An M8 x 1.25 screw sets the depth of a grinder's stroke, and vibration must not turn it. Your part runs on that screw and is jammed by hand against the arm that the screw passes through.

Take the arm's seat as datum: a flat boss 17 mm across, level with the arm's top on one side and standing slightly above it on the other. The knob on the screw's head comes down to 16.4 mm above the seat when the screw is fully in. The stop load goes through another thread in the arm, so yours carries only the jamming force. It is used with bare or gloved fingers, in grinding dust, several times per chain. We need 50,000 a year.

Fingers need something to hold, clear of the arm. So the grip, 24 mm across with three scallops, starts 8.5 mm above the seat, on a 16 mm neck that jams on the boss. The whole part is 16 mm high and leaves 0.4 mm under the knob with the screw fully in.

Nylon threads would creep under repeated jamming, so the thread is a standard thin M8 steel nut, 4 mm high, with PA6-GF30 moulded round it. Its hexagon keys it against turning. It sits at the height of the grip, where about 2 mm of plastic remains outside its corners even at the scallops.

Above and below the nut the hole is 8.4 mm, so only steel touches the screw. The mould's pins reach the nut through these holes and hold it from both sides.

CAD program (FreeCAD, mm):

```python
"""Depth lock."""

import math

import FreeCAD as App
import Part
from FreeCAD import Vector

HEX = {3: (5.5, 2.4, 2), 5: (8, 4.7, 3.5), 6: (10, 5.2, 4), 8: (13, 6.8, 5.3)}  # across flats, nut, bolt head
THIN_NUT = {6: 3, 8: 4}
KNOBS = {8: (24, 13.5, 16, 8.5), 6: (18.5, 13, 14, 6)}  # by thread: lobes, knob's neck, lock nut's neck and its length
LOBE_H = 7.5
UP = Vector(0, 0, 1)


def cone(d, start, end, angle, at=(0, 0), turn=0, arc=360):
    """A disc, or a sector of it, from z = start to end, narrowing by the draft angle."""
    height = abs(end - start)
    base = Vector(at[0], at[1], start)
    body = Part.makeCone(
        d / 2,
        d / 2 - height * math.tan(math.radians(angle)),
        height,
        base,
        UP if end > start else -UP,
        arc,
    )
    return body.rotated(base, UP, turn) if turn else body


def lobes(d, start, end, angle):
    """A round grip with three scallops, narrowing by the draft angle."""
    r, tip, pitch = d / 2, d / 8, 0.91 * d
    # (x, y) is the centre of the rounding between the rim and a scallop
    lean = math.acos(((r - tip) ** 2 + pitch**2 - (r + tip) ** 2) / (2 * (r - tip) * pitch))
    x, y = (r - tip) * math.cos(lean), (r - tip) * math.sin(lean)
    lean = math.degrees(lean)
    slope = math.degrees(math.atan2(y, pitch - x))

    # one scallop, the rim beside it and the two roundings
    kite = prism([(0, 0), (x, -y), (pitch, 0), (x, y)], start, end)
    third = kite.cut(cone(d, start, end, -angle, at=(pitch, 0))).multiFuse([
        cone(d, start, end, angle, turn=lean, arc=120 - 2 * lean),
        cone(2 * tip, start, end, angle, at=(x, y), turn=-slope, arc=lean + slope),
        cone(2 * tip, start, end, angle, at=(x, -y), turn=-lean, arc=lean + slope),
    ]).removeSplitter()
    return third.multiFuse([third.rotated(Vector(), UP, a) for a in (120, 240)]).removeSplitter()


def prism(points, start, end):
    """A closed outline, extruded from z = start to end."""
    corners = [Vector(x, y, start) for x, y in points]
    return Part.Face(Part.makePolygon(corners + corners[:1])).extrude(UP * (end - start))


def edges_at(shape, z):
    """The edges that lie in the plane at height z."""
    return [e for e in shape.Edges if all(abs(v.Z - z) < 1e-3 for v in e.Vertexes)]


def nut_seat(m):
    return KNOBS[m][3] + 1.5


def make_lock_nut(m):
    """Moulded round a thin nut; z = 0 is the face that jams."""
    d, _, neck, length = KNOBS[m]
    top = length + LOBE_H
    grip = lobes(d, length, top, 1.5)
    grip = grip.makeFillet(1.2, edges_at(grip, top))
    collar = cone(neck, length, 0, 1.5)
    collar = collar.makeFillet(0.8, edges_at(collar, 0))
    return (
        grip.fuse(collar)
        .cut(cone(m + 0.4, nut_seat(m) + 1, 0, -0.6))
        .cut(cone(m + 0.4, nut_seat(m) + 1, top, -0.6))
        .cut(hex_head(m, THIN_NUT[m]).translated(Vector(0, 0, nut_seat(m))))
    )


def hex_head(m, height):
    flats, edge = HEX[m][0], min(0.1 * m + 0.02, 0.8)
    profile = [(0, 0), (flats / 2, 0), (0.58 * flats, edge), (0.58 * flats, height - edge), (flats / 2, height), (0, height)]
    points = [Vector(x, 0, z) for x, z in profile]
    blank = Part.Face(Part.makePolygon(points + points[:1])).revolve(Vector(), UP, 360)
    # the seam falls on a flat, clear of the corners
    blank = blank.rotated(Vector(), UP, 30)
    r = flats / 2 / math.cos(math.radians(30))
    corners = [(r * math.cos(math.radians(a)), r * math.sin(math.radians(a))) for a in range(0, 360, 60)]
    return prism(corners, 0, height).common(blank)


result = make_lock_nut(8)
Part.show(result)
```
